This piece sets the force of the main spring in a compressed-air regulator. A steel screw turns in it, and it travels along the screw without turning.

Heights count downward from the ceiling of the spring's housing.

- Screw: M6 left-hand, 1 mm pitch. A collar at 2 mm and a washer at 15 mm limit the travel, which must be 7 mm.
- Housing: a moulded hexagonal room keeps the piece from turning. It measures 15.5 mm across flats at the ceiling and 15.9 mm at 18.5 mm down, with corners rounded to 1 mm.
- Spring: it pushes from below with up to 320 N. It is 14.5 mm outside and 9.5 mm in the bore, and must stay centred.
- The user turns the screw by hand under full spring force. The setting must not creep.
- The thread is greased once, for life.
- 4,000 pieces are needed each year.

Travel decides the length: 13 mm between the stops less 7 mm of movement leaves 6 mm. I use all of it for thread. At 320 N its flanks then carry about 320 / (6 x 9.4) = 6 MPa, which is low for greased brass on steel. With 1 mm pitch on M6 the thread holds itself, so the setting stays.

I turn it from hexagon brass bar of 15 mm across flats. The bar's own faces are the guide, and besides the ends only the lower step and the left-hand thread have to be cut. In the tapered room they have 0.3 to 0.4 mm of play on each side, so the nut slides without jamming.

The hexagon is 4 mm high, and its underside supports the full 14.5 mm of the spring. The other 2 mm form a round step of 9 mm that enters the spring's 9.5 mm bore and centres it. A 0.5 mm chamfer leads it in.

The part in FreeCAD (millimetres):

```python
"""Spring nut. z = 0 is the underside of the hexagon, where the spring bears; z points up, toward the housing's ceiling."""

from math import cos, radians, sin

import FreeCAD as App
import Part
from FreeCAD import Vector

SPRING_NUT_AF = 15
SPRING_NUT_H = 4
SPRING_GUIDE = 9
SPRING_GUIDE_L = 2
SET_THREAD = 6


def polar(r, angle):
    return r * cos(radians(angle)), r * sin(radians(angle))


def flats(across, sides=6):
    """The corners of a regular polygon, by its size across flats."""
    return [Vector(*polar(across / 2 / cos(radians(180 / sides)), 360 * k / sides), 0) for k in range(sides)]


r, foot = SPRING_GUIDE / 2, -SPRING_GUIDE_L
corners = flats(SPRING_NUT_AF)
nut = Part.Face(Part.makePolygon(corners + corners[:1])).extrude(Vector(0, 0, SPRING_NUT_H))
lead_in = Part.makeCone(r - 0.5, r, 0.5, Vector(0, 0, foot))
guide = Part.makeCylinder(r, SPRING_GUIDE_L - 0.5, Vector(0, 0, foot + 0.5))
thread = Part.makeCylinder(SET_THREAD / 2, SPRING_NUT_H - foot, Vector(0, 0, foot))

result = nut.multiFuse([guide, lead_in]).cut(thread).removeSplitter()
Part.show(result)
```
